Inside a robot's hollow forearm, a 40 mm plastic conduit slides to and fro by up to 230 mm as the wrist bends. It needs a guide about midway along, so that it neither saws at the casting nor buckles.

One wall of the hollow is flat. The wrist's axis runs 27 mm from that wall, and the conduit should pass within 2 mm of it. The hollow is 79 mm wide from this wall and 104 mm high, with its two far corners cut off.

Fixing is from the other side of the wall, where the motors are: two 4.5 mm holes in line with the axis, 62 mm apart, for M4 screws that reach 4.5 mm past the wall. Nothing may stick into the conduit's way. Coolant and fine chips get in. Quantity: 1,500 a year.

A plain tube against the wall does this. With an outside of 51 mm, its axis lies 25.5 mm from the wall, within 1.5 mm of the wrist's. The bore is 41 mm, so the conduit has 0.5 mm all round.

That leaves a 5 mm wall, which sets the fastening: two M4 threads tapped straight through it, 62 mm apart. The screws enter by 4.5 mm and stop 0.5 mm short of the bore, so no bracket or nut is needed.

The liner is 90 mm long, with the threads 14 mm from each end. Both mouths open from 41 to 47 mm over the last 8.4 mm, because the conduit arrives at a slant and would wear on a sharp edge. A plain cone would still meet the bore at a corner, where the wall turns by 27°, and a conduit that slants by less would rub on it. Both corners are therefore rounded to a radius of 10 mm. I turn it from 6061-T6 tube, which weighs little out on the arm.

The model, in CadQuery:

```python
"""Conduit liner. The conduit slides through it, midway along the forearm; both mouths are belled.
It lies along z from one mouth at z = 0, and touches the hollow's flat wall at x = -25.5."""

import cadquery as cq

LEAD_IN = 0.5
TAPPED_D = 4
LINER_SCREWS = (14, 76)
LINER_D, LINER_BORE, LINER_L, LINER_BELL, LINER_ROUND = 51, 41, 90, 6, 10

outer, bore = LINER_D / 2, LINER_BORE / 2
mouth = (LINER_BORE + LINER_BELL) / 2

liner = (
    cq.Workplane("XZ")
    .polyline([
        (mouth, 0),
        (outer - LEAD_IN, 0),
        (outer, LEAD_IN),
        (outer, LINER_L - LEAD_IN),
        (outer - LEAD_IN, LINER_L),
        (mouth, LINER_L),
        (bore, LINER_L - LINER_BELL),
        (bore, LINER_BELL),
    ])
    .close()
    .revolve(360, (0, 0), (0, 1))
)

# The conduit bears on these rounds, where the mouths' cones run into the bore
liner = liner.edges(cq.selectors.RadiusNthSelector(0)).fillet(LINER_ROUND)

threads = (
    cq.Workplane("YZ")
    .pushPoints([(0, z) for z in LINER_SCREWS])
    .circle(TAPPED_D / 2)
    .extrude(-LINER_D)
)

result = liner.cut(threads)
```
